When a robot's welding torch hits something, this plate lets it tip or rise and then seats it again. z = 0 is the seat ring's upper face, z up.

The plate rests on three 5 mm balls, fixed in it on a 69 mm circle at 0, 120 and 240°, centres at z = 1.2; they sit in vees in the ring. Six springs, 10 mm across and 30 mm long when fitted, press down with 350 N on a 64 mm circle, from 30° on; their upper ends are at z = 35.5. The housing's bore is 79 mm, with a shoulder at z = 14. The plate must be able to rise 7 mm and tilt 5°.

Two M5 plunger switches at radius 32 mm, at 60 and 180°, touch the ring and are adjusted and locked from above. The torch hangs in an insulating bush, 34.95 mm across, clamped between 46 mm shoulders and clocked by a 3 mm pin at radius 20.2 mm, 0°, whose upper end is at z = 4. 300 a year.

The plate is turned from C45 tube and drilled from both faces. Steel holds the pressed balls and M5 switch threads in little height, and black oxide is enough inside the housing.

Its underside stands 0.5 mm above the ring, so the balls alone set the torch's position. The top is at z = 7, which leaves exactly 7 mm to the shoulder. That makes the plate 6.5 mm thick, or eight turns of M5 for the switches.

The rim is 78.2 mm across at its widest, 0.4 mm clear of the bore all round. Above that it tapers to 77 mm, so the upper edge doesn't jam when the plate tilts.

The ball holes are blind, 3.2 mm deep, and their floors take the spring load. They are 5 P7, 4.980 to 4.992 mm, so each ball is pressed in with 0.008 to 0.020 mm of interference. Holes of 5 mm, the balls' own size, would leave nothing to grip: a ball could drop out when the plate lifts. Six flat seats, 10.5 mm across and 1.5 mm deep, keep the springs upright. The 35 mm bore fits the bush, and a reamed blind hole takes the pin.

The part in OpenSCAD (millimetres):

```openscad
// Tilt plate. The seat ring's upper face, z = 0 in the brief, is at z = -200 here; z is up.

$fn = 96;
eps = 0.2;

DRILL_POINT = 140;

MOUNT_SEAT = -200;
MOUNT_FLOOR = -193;
MOUNT_SPRING_OUTER = 10;
SPRING_FOOT = MOUNT_FLOOR - 1.5;
TILT_UNDER = MOUNT_SEAT + 0.5;
BALL_D = 5;
BALL_CIRCLE = 69;
BALL_Z = MOUNT_SEAT + 1.2;
SWITCH_R = 32;
SWITCH_ANGLES = [180, 60];
SWITCH_D = 5;
TORCH_PIN_AT = [20.2, 0];
TORCH_PIN_D = 3;
BORE_D = 35;
LEAD = 0.3;

module ring(pcd, count, start = 0)
    for (k = [0 : count - 1])
        rotate(start + 360 * k / count)
            translate([pcd / 2, 0, 0])
                children();

// A round hole from level low to level high
module hole(d, low, high)
    translate([0, 0, low])
        cylinder(d = d, h = high - low);

module plate()
    rotate_extrude($fn = 360)
        polygon([
            [38.8, TILT_UNDER],
            [39.1, TILT_UNDER + 0.3],
            [39.1, TILT_UNDER + 1.5],
            [38.5, MOUNT_FLOOR],
            [BORE_D / 2 + LEAD, MOUNT_FLOOR],
            [BORE_D / 2, MOUNT_FLOOR - LEAD],
            [BORE_D / 2, TILT_UNDER + LEAD],
            [BORE_D / 2 + LEAD, TILT_UNDER]
        ]);

// A blind hole from below, reamed to 1 short of the drilled depth
module pin_hole(d, top, floor) {
    r = d / 2;
    core = r - 0.1;
    rotate_extrude()
        polygon([
            [0, top - eps],
            [r, top - eps],
            [r, floor - 1],
            [core, floor - 1],
            [core, floor],
            [0, floor + core / tan(DRILL_POINT / 2)]
        ]);
}

difference() {
    plate();

    // spring seats
    ring(64, 6, 30)
        hole(MOUNT_SPRING_OUTER + 0.5, SPRING_FOOT, MOUNT_FLOOR + eps);

    // switch threads
    for (angle = SWITCH_ANGLES)
        rotate(angle)
            translate([SWITCH_R, 0, 0])
                hole(SWITCH_D, TILT_UNDER - eps, MOUNT_FLOOR + eps);

    // ball holes: 5 P7, which grips the pressed balls
    ring(BALL_CIRCLE, 3)
        hole(BALL_D - 0.014, TILT_UNDER - eps, BALL_Z + BALL_D / 2);

    // pin hole
    translate(TORCH_PIN_AT)
        pin_hole(TORCH_PIN_D, TILT_UNDER, MOUNT_SEAT + 5.2);
}
```
